- The top of an outer-rotor lift motor: it joins shaft, magnet ring and propeller.
- Datum: the face that the propeller clamp sits on, z = 0, up positive.
- Shaft: 15 mm, pressed in, with a 19 mm head above z = 0. The upper bearing's inner ring, 15 x 20.4 mm, ends at z = -16.
- Steel magnet ring: 93 mm bore, 96 mm outside, top at z = -11. Magnets inside it end at z = -17.
- Stator winding: up to z = -13, out to radius 41.
- Propeller clamp: four M5 screws on a 32 mm circle, at 45° to the blade pivots. Pivot bolts at radius 39 have nuts down to z = -6 and 6 mm tips down to z = -10.5.
- Thrust 285 N upward, torque 15 N m, up to 3,080 rpm.
- The winding needs cooling air.
- Spray and dust; 80,000 a year.

Vents, web and hub in one piece, 80,000 times a year, point to die-cast A380. Only the fits are turned: the 15 mm bore and a 93.08 mm spigot, 5 mm long, that presses into the steel ring.

Thrust passes from the hub straight into the shaft's head. The outer web carries only torque and the ring, so 3.2 mm is enough, and it clears the winding by 2.8 mm. At the spigot, 15 N m is 15 / 0.0465 = 320 N round the rim.

The hub is 44 mm across and 8 mm thick where the M5 threads go through. It stands 7 mm above the brim, which leaves 1 mm under the pivot nuts. Two 7 mm holes let the bolts' tips through.

Eight vents fill the other places on a ten-part circle, and the spokes between them pump air through the stator. A short nose reaches down to the bearing's inner ring. The brim is 116 mm across.

The model, in CadQuery:

```python
"""Motor bell. The face that the propeller clamp sits on, the brief's z = 0, is at z = 100 here; up is positive in both."""

import cadquery as cq

BELL_BORE = 93
BRIM_D = 116
BRIM_Z = 89
BRIM_T = 4
HUB_Z = 100
HUB_D = 44
SHAFT_D = 15
BEARING_W = 9
BEARING_Z = (40, 75)
PIVOT_R = 39
HUB_CIRCLE = 32


def turned(profile):
    """A profile of radius and height, revolved about z."""
    return cq.Workplane("XZ").polyline(profile).close().revolve(360, (0, 0, 0), (0, 1, 0))


BASE_TOP = BEARING_Z[1] + BEARING_W
SPIGOT_D, SPIGOT_Z = BELL_BORE + 0.08, BRIM_Z - 5


def bell_casting():
    top = BRIM_Z + BRIM_T
    bell = turned([
        (7.1, BASE_TOP), (9.9, BASE_TOP), (10.6, HUB_Z - 8), (20.5, HUB_Z - 8),
        (23, BRIM_Z + 0.8), (43.4, BRIM_Z + 0.8), (43.9, SPIGOT_Z), (46.9, SPIGOT_Z),
        (47.1, BRIM_Z - 0.4), (BRIM_D / 2, BRIM_Z - 0.4), (BRIM_D / 2 - 0.3, top),
        (26, top), (HUB_D / 2, HUB_Z), (6.6, HUB_Z),
    ])
    # radius of each rounded edge, and of its fillet
    for edge_r, r in ((10.6, 1), (43.4, 1), (47.1, 0.8), (BRIM_D / 2 - 0.3, 2), (26, 2)):
        bell = bell.edges("%CIRCLE").filter(lambda e: abs(e.radius() - edge_r) < 1e-3).fillet(r)

    outline = (
        cq.Sketch()
        .polygon([(29, -5.5), (41.5, -9.5), (41.5, 9.5), (29, 5.5), (29, -5.5)])
        .vertices()
        .fillet(2.5)
    )
    vent = (
        cq.Workplane(cq.Plane((0, 0, top), (1, 0, 0), (0, 0, -1)))
        .placeSketch(outline)
        .extrude(BRIM_T + 1, taper=-3)
    )
    for k in (1, 2, 3, 4, 6, 7, 8, 9):  # the spokes between the vents pump air through the stator
        bell = bell.cut(vent.rotate((0, 0, 0), (0, 0, 1), 36 * k))
    return bell


bell = bell_casting().cut(turned([
    (SPIGOT_D / 2 - 0.5, SPIGOT_Z), (70, SPIGOT_Z), (70, BRIM_Z),
    (SPIGOT_D / 2, BRIM_Z), (SPIGOT_D / 2, SPIGOT_Z + 0.5),
]))

result = (
    bell
    .copyWorkplane(cq.Workplane("XY", origin=(0, 0, HUB_Z)))
    .pushPoints([(0, 0)])
    .hole(SHAFT_D, HUB_Z - BASE_TOP)
    .copyWorkplane(cq.Workplane("XY", origin=(0, 0, HUB_Z)))
    .polarArray(HUB_CIRCLE / 2, 45, 360, 4)
    .hole(5, 10)
    .copyWorkplane(cq.Workplane("XY", origin=(0, 0, BRIM_Z + BRIM_T)))
    .pushPoints([(PIVOT_R, 0), (-PIVOT_R, 0)])
    .hole(7, BRIM_T)
)
```
